Each end of a servo rotor needs a place where metal can be removed to balance it, 6,000 places a year in all. The part sits on a knurled steel shaft seat of 28.06 mm, flat against the core, whose magnets reach a 52.4 mm diameter and must not creep out endways. At assembly the rotor slides through a 54.2 mm bore with a 53 mm band round its magnets. It weighs about 3 kg, runs at 4,250 rpm and gets hot; inertia should stay low, and the magnets' field must not be short-circuited.

Aluminium answers two demands at once: it is light, and it doesn't carry the magnets' field from pole to pole as steel would. 6061-T6 bar is turned, bored and parted, then faced on its second side.

The ring is 52 mm outside, below the 53 mm band, so it passes the bore wherever the rotor passes. It still covers nearly the full height of the magnets and stops them endways.

At 6 mm thick it gives the balancer enough to drill, but never right through, as the core and its magnets lie directly behind. A 5 mm hole at 22 mm radius, 3.5 mm deep plus 1.5 mm for the drill's 118° point, leaves 1 mm of ring and removes 0.21 g, or 4.7 g mm. A larger correction takes several such holes side by side.

The 28 mm bore presses on with 0.06 mm of interference. Aluminium grows more than the shaft, but that grip lasts for a rise of about 160 K. Chamfers of 0.5 mm start the ring on its seat.

CAD program (FreeCAD, mm):

```python
"""Balance ring."""

import FreeCAD as App
import Part
from FreeCAD import Vector

LEAD = 0.5
CORE_BORE_D = 28
BALANCE_D, BALANCE_T = 52, 6


def section(*points):
    """A half section through the Z axis, from (radius, z) corners."""
    corners = [Vector(r, 0, z) for r, z in points]
    return Part.Face(Part.makePolygon(corners + corners[:1]))


def tube_section(bore, outside, length, inner_lead=0.0, outer_lead=0.0):
    """The half section of a plain ring, with chamfers on its inner and outer edges."""
    a, b = bore / 2, outside / 2
    corners = [(a + inner_lead, 0), (b - outer_lead, 0), (b, outer_lead), (b, length - outer_lead),
               (b - outer_lead, length), (a + inner_lead, length), (a, length - inner_lead), (a, inner_lead)]
    return section(*dict.fromkeys(corners))


bore = CORE_BORE_D
outside = BALANCE_D
length = BALANCE_T
inner_lead = LEAD
outer_lead = LEAD

ring = tube_section(bore, outside, length, inner_lead, outer_lead).revolve(
    Vector(0, 0, 0), Vector(0, 0, 1), 360)

result = ring
Part.show(result)
```
